Inside a robot joint, a thin tube, fixed to the output, runs through the hollow motor shaft. Your part sits on the shaft's end, centres the tube's free end in a bearing and carries the motor's encoder ring, so that both encoders turn about one centre.

Datum is the brake hub's end face, on which the part stands. The shaft's end is ground to 18.02 mm and reaches 7.1 mm past the datum. The bearing is a 6702, 15 x 21 x 4 mm. The encoder ring is glued on at 12.7 mm and has a spigot of 20.96 mm, 1.2 mm long, to centre it. The part turns inside the brake, whose bore is 24.4 mm and ends 11.5 mm past the datum; the encoder ring, 29 mm across, turns beyond it.

Speed is up to 4,000 rpm, and the joint warms by up to 50 K. The part must come off with a puller for repairs. It carries no drive torque. Four joints in each arm use it: 160 a year.

What counts is that bearing, ring and shaft share one axis, so bore and bearing seat are turned in one chucking.

It is pressed on: an 18.00 mm bore on the 18.02 mm shaft. Aluminium would grow away from the steel shaft by 11 x 10⁻⁶ x 18 x 50 = 0.01 mm when warm, half the grip. So it is 42CrMo4 steel, turned from bar.

The outside is 23.4 mm, which leaves 0.5 mm all round in the brake. The length is 12.7 mm, up to the encoder ring.

From that end a seat of 20.988 mm goes 5.3 mm deep: 4 mm for the bearing, 1.2 mm for the ring's spigot and 0.1 mm between them. One seat for both means that their centres can't differ by a second setting. The wall round it is 1.2 mm, enough for a part that passes on no torque. The seat's floor lies 0.3 mm beyond the shaft's end, so the bearing never touches the shaft.

A smooth outside would give a puller nothing to grip, because the lower face stands on the brake's hub. So a groove runs round the outside, 1 mm deep, from 3 to 5 mm past the datum. Its upper edge is broken by only 0.1 mm, which leaves the claws 0.9 mm to pull on. The wall there is 2.7 mm, so 1.7 mm stays. The claws reach the groove once the encoder ring is off and the brake's magnet has been drawn off over the part. The tube's bearing must come out too: the shaft is hollow, with a 16 mm bore, and the bearing's 15 mm bore hides its end from the puller's screw. A 17.5 mm disc laid on the shaft's end then takes the screw, and passes through the 18 mm bore as the part comes off.

The part in build123d (millimetres):

```python
"""Encoder hub 18."""

from dataclasses import dataclass
from build123d import *

EDGE = 0.3
SEAT = 0.012


@dataclass(frozen=True)
class Coupling:
    """A spigot, a ring of screws and a dowel at 180 degrees"""
    pilot: float
    radius: float
    thread: float
    angles: tuple
    dowel: float
    grip: float  # of the corner under the screw heads
    front_screw: int  # length into an output flange or a link's end
    rear_screw: int  # length through an end bell into a housing


EIGHT = tuple(22.5 + 45 * k for k in range(8))
COUPLING_88 = Coupling(70, 40.5, 4, EIGHT, 3, 5, 12, 16)


@dataclass(frozen=True)
class Servo:
    """A hollow joint unit. Its output face lies on z = 0 and the rest follows along +z."""
    d: int
    length: float
    coupling: Coupling
    flange: float  # thickness of the output flange
    seal_room: float  # from the flange to the output bearing
    seal: tuple  # bore, outside, width
    roller: tuple  # crossed roller bearing: bore, outside, width, rollers' circle, roller
    gear: int  # strain wave size: pitch circle in tenths of an inch
    gear_od: float
    spline_w: float
    cup: float  # from the flexspline's boss to the back of the circular spline
    boss: tuple  # of the flexspline: diameter, thickness
    nut: float  # thickness of the nut ring
    case_screws: tuple  # circle radius, thread, length, count
    hub_screws: tuple  # they clamp the flexspline, and their friction carries the torque; M6 are tightened to 12 N m, M5 to 7 and M3 to 1.8
    bulkhead: float
    motor: tuple  # outside, length over the windings, end winding, air gap diameter, rotor bore
    motor_nm: tuple  # continuous, peak
    front: tuple  # rotor bearings, sealed: number, bore, outside, width; this one floats on the wave washer
    rear: tuple  # and this one is clamped, and takes the gear's thrust both ways
    steady: tuple  # this one centres the cable tube's free end, which slides in it as the joint warms
    wave: tuple  # wave washer: outside, inside, sheet, working height
    clip: tuple  # DIN 471 circlip in front of the wave generator: thickness, groove, height of the lugs
    tube_seal: float  # outside of the seal between motor shaft and cable tube
    dish: float  # inside of the end bell
    bell_thread: float
    lead: tuple  # phase lead: radius of its way, diameter of the bundle, one PTFE wire
    brake: tuple  # outside, length, N m, W
    brake_screws: tuple  # circle radius, thread, length, how deep their heads are sunk
    tube: tuple  # cable tube: outside, bore
    rated: float
    peak: float
    speed: float

    wrist = property(lambda s: s.gear < 20)
    skirt_z = property(lambda s: s.flange + 0.5)
    roller_z = property(lambda s: s.flange + s.seal_room)
    case_head_z = property(lambda s: s.roller_z - RETAINER_GRIP)
    boss_z = property(lambda s: s.roller_z + s.roller[2])
    nut_z = property(lambda s: s.boss_z + s.boss[1])
    bulkhead_z = property(lambda s: s.boss_z + s.cup)
    spline_z = property(lambda s: s.bulkhead_z - s.spline_w)
    nose_z = property(lambda s: s.spline_z - 3)
    cam_end = property(lambda s: s.bulkhead_z - 0.8)
    washer_z = property(lambda s: s.bulkhead_z + LIP)
    front_ball_z = property(lambda s: s.washer_z + s.wave[3])
    motor_z = property(lambda s: s.bulkhead_z + s.bulkhead + 1)
    stack_z = property(lambda s: s.motor_z + s.motor[2])
    stack = property(lambda s: s.motor[1] - 2 * s.motor[2])
    bell_z = property(lambda s: s.motor_z + s.motor[1] + 1)
    bell = property(lambda s: s.rear[3])
    dish_z = property(lambda s: s.bell_z + s.bell)
    housing_end = property(lambda s: s.length - BELL_FLANGE)
    post_z = property(lambda s: s.dish_z + s.brake[1])
    encoder_z = property(lambda s: s.post_z + STANDOFFS[0])
    rotor_scale_z = property(lambda s: s.encoder_z - SCAN)  # the magnetised faces of the two encoder rings
    output_scale_z = property(lambda s: s.encoder_z + BOARD_T + SCAN)
    hub_z = property(lambda s: s.dish_z + BRAKE_HUB)  # the encoder hub stands on the brake's
    hub_end = property(lambda s: s.rotor_scale_z - SCALE_T)
    steady_z = property(lambda s: s.hub_end - SCALE_SPIGOT - BALL_ROOM - s.steady[3])
    shaft_end = property(lambda s: s.steady_z - EDGE)
    tube_end = property(lambda s: s.output_scale_z + SCALE_T - SCALE_STOP - SHIM)
    driver_z = property(lambda s: s.encoder_z + BOARD_T + STANDOFFS[1])
    top_z = property(lambda s: s.driver_z + BOARD_T)
    tube_z = property(lambda s: s.boss_z - TUBE_PILOT)
    collar_z = property(lambda s: s.nut_z + s.nut)
    hub_seat_z = property(lambda s: s.collar_z - s.hub_screws[2])
    gear_screw = property(lambda s: s.case_screws[2] - GEAR_SCREW_SHORT)
    pitch_d = property(lambda s: s.gear * 2.54)
    shaft_bore = property(lambda s: s.tube[0] + 1)
    nose_d = property(lambda s: s.front[1] - 1)
    hub_bore = property(lambda s: s.rear[1] - 1)
    scale_bore = property(lambda s: s.rear[1] - 2)
    board = property(lambda s: WRIST_BOARD if s.wrist else MAIN_BOARD)


@dataclass(frozen=True)
class Driver:
    """A driver board, with the bus that is soldered to it and leads toward the base"""
    name: str
    outside: float
    bore: float
    grommet: float  # its bore, which grips the strands
    strand: float  # of the bus: a PTFE wire, or the three thin ones twisted together
    tail: tuple  # where the bus is soldered on: x, y, pitch and diameter of its two holes
    tail_turn: float
    phases: tuple  # where the motor's wires are soldered on: x, pitch, hole
    brake_at: tuple  # where the brake's lead comes up


MAIN_BOARD = Driver("Main driver board", 56, 12, 4.2, 2.1, (1.5, -23, 6, 2.15), 0, (23.3, 9, 1.75), (0, 21.5))
WRIST_BOARD = Driver("Wrist driver board", 39, 8, 2.6, 1.3, (-11, 6, 4.6, 1.15), 90, (17.3, 3, 0.85), (15.2, 4.3))
RETAINER_GRIP = 2
LIP = 1
BELL_FLANGE = 3
TUBE_PILOT = 3
GEAR_SCREW_SHORT = 10  # two screws so much shorter than the case's hold the gear together until the motor is on it
BRAKE_HUB = 4.5
BOARD_T = 1.6
STANDOFFS = (4, 5)
SCALE_T = 1.5
SCALE_STOP = 0.5
SCALE_SPIGOT, BALL_ROOM = 1.2, 0.1  # the rotor's ring centres in the seat of the tube's bearing
SHIM = 0.5  # on the tube's end, picked from 0.1 to 1.5 for each joint, so that the output ring's air gap is 0.4 within 0.05
SCAN = 1.3
PULLER_GROOVE = (3, 5, 1)  # round the encoder hub, for a puller's claws: start and end from the brake's hub, depth
BALL_6805 = ("6805", 25, 37, 7)
BALL_6804 = ("6804", 20, 32, 7)
BALL_6702 = ("6702", 15, 21, 4)
S88 = Servo(88, 115, COUPLING_88, flange=7, seal_room=7.5, seal=(50, 58, 4), roller=(40, 65, 10, 52, 3.8),
            gear=25, gear_od=85, spline_w=10, cup=32, boss=(44, 6), nut=9, case_screws=(37.5, 4, 50, 8), hub_screws=(15, 6, 35, 8),
            bulkhead=10.5, motor=(75, 32, 5, 46, 26), motor_nm=(1.4, 2.6), front=BALL_6805, rear=BALL_6804, steady=BALL_6702, wave=(36.6, 31, 0.45, 1.6), clip=(1.2, 22.9, 4.4),
            tube_seal=21, dish=67, bell_thread=2.5, lead=(30, 4.5, 1.8), brake=(55, 16, 1.6, 9), brake_screws=(23.7, 2.5, 20, 0), tube=(15, 13), rated=108, peak=157, speed=240)


def section(points, edge=EDGE):
    """The half section of a round piece from (radius, z) points, anticlockwise. Square outer edges are broken; a third number is a chamfer, or a radius if negative."""
    corners = []
    for before, here, after in zip(points[-1:] + points[:-1], points, points[1:] + points[:1]):
        p = Vector(*here[:2])
        a, b = Vector(*before[:2]) - p, Vector(*after[:2]) - p
        square = abs(a.dot(b)) < 1e-6 and b.cross(a).Z > 0 and p.X > 0 and min(a.length, b.length) > 2.2 * edge
        size = here[2] if len(here) > 2 else edge * square
        corners += [(p + a.normalized() * size, 0), (p + b.normalized() * size, 0)] if size > 0 else [(p, -size)]
    with BuildSketch(Plane.XZ) as half:
        Polygon(*[(p.X, p.Y) for p, _ in corners], align=None)
        for p, radius in corners:
            if radius:
                fillet(half.vertices().sort_by_distance(p)[0], radius)
    return half.sketch


def abutments(ball):
    """The radii of the shoulders that touch a bearing's inner and its outer ring."""
    step = (ball[2] - ball[1]) / 8
    return ball[1] / 2 + step, ball[2] / 2 - step


def encoder_hub_outline(s):
    """It passes through the brake, and holds the cable tube's bearing and the rotor's ring in one seat."""
    bore, seat, outside = s.scale_bore / 2, (s.steady[2] - SEAT) / 2, abutments(s.rear)[0] + 0.2
    long, floor = s.hub_end - s.hub_z, s.steady_z - s.hub_z
    start, end, deep = PULLER_GROOVE
    return [(bore, 0), (outside, 0), (outside, start), (outside - deep, start), (outside - deep, end), (outside, end, 0.1),
            (outside, long, 0.1), (seat, long), (seat, floor), (bore, floor, 0)]


s = S88

with BuildPart() as hub:
    revolve(section(encoder_hub_outline(s)), Axis.Z)

result = hub.part
```
